One part must both shut a small relief valve's poppet and guide it, because nothing may slide in the gas. Its rim is pinched in a 19 mm bore, outside a diameter of 17.4 mm, and in the middle it holds a 6 mm pin whose shoulder stands 0.3 mm above the rim's underside when the valve is shut and rises another 1.5 mm when it opens. Wanted are about 0.5 N shut and no more than 3.5 N fully open, with room for 30 l/min of nitrogen to pass through from a 4.6 mm bore, bakes to 120 °C, and 60 pieces a year.

A flat disc with spiral arms moves freely along its axis but is stiff sideways, so it can replace both a coil spring and a sliding guide. I laser cut it from 0.3 mm full-hard 301 strip, which needs no forming and no tool.

The disc is 18.9 mm across with a 6.1 mm hole for the pin. Three spiral slots, 0.5 mm wide and each a full turn long, leave three arms 0.9 mm wide. The slots end inside the 17.4 mm circle, so the pinched rim stays whole.

I estimate 1.6 N/mm. The 0.3 mm of bend when shut gives 0.5 N, and 1.8 mm when open gives 2.9 N. The stress there is about 680 MPa by estimate; a cycling test has to confirm it. The slots open some 59 mm² in all, over three times the area of the 4.6 mm bore, so the spring doesn't throttle the gas.

The part in build123d (millimetres):

```python
"""Valve spring."""

from math import cos, radians
from build123d import *

SPIGOT_D = 19
PLAY = 0.1
PIN_D = 6
SPRING_T, SPRING_SLOT, SPIRAL_START, SPIRAL_PITCH = 0.3, 0.5, 4.9, 1.4
SPIRAL_RADII = [SPIRAL_START + n * SPIRAL_PITCH for n in range(3)]
SPIRAL_CENTRES = SPIRAL_PITCH / 2 / cos(radians(30))

with BuildPart() as spring:
    with BuildSketch():
        Circle((SPIGOT_D - PLAY) / 2)
        Circle((PIN_D + PLAY) / 2, mode=Mode.SUBTRACT)
        for radius in SPIRAL_RADII:  # three-centre spirals
            with BuildLine(mode=Mode.PRIVATE):
                arc = CenterArc((0, 0), radius, 30, 120)
            with PolarLocations(SPIRAL_CENTRES, 3):
                SlotArc(arc, SPRING_SLOT, mode=Mode.SUBTRACT)
    extrude(amount=SPRING_T)

result = spring.part
```
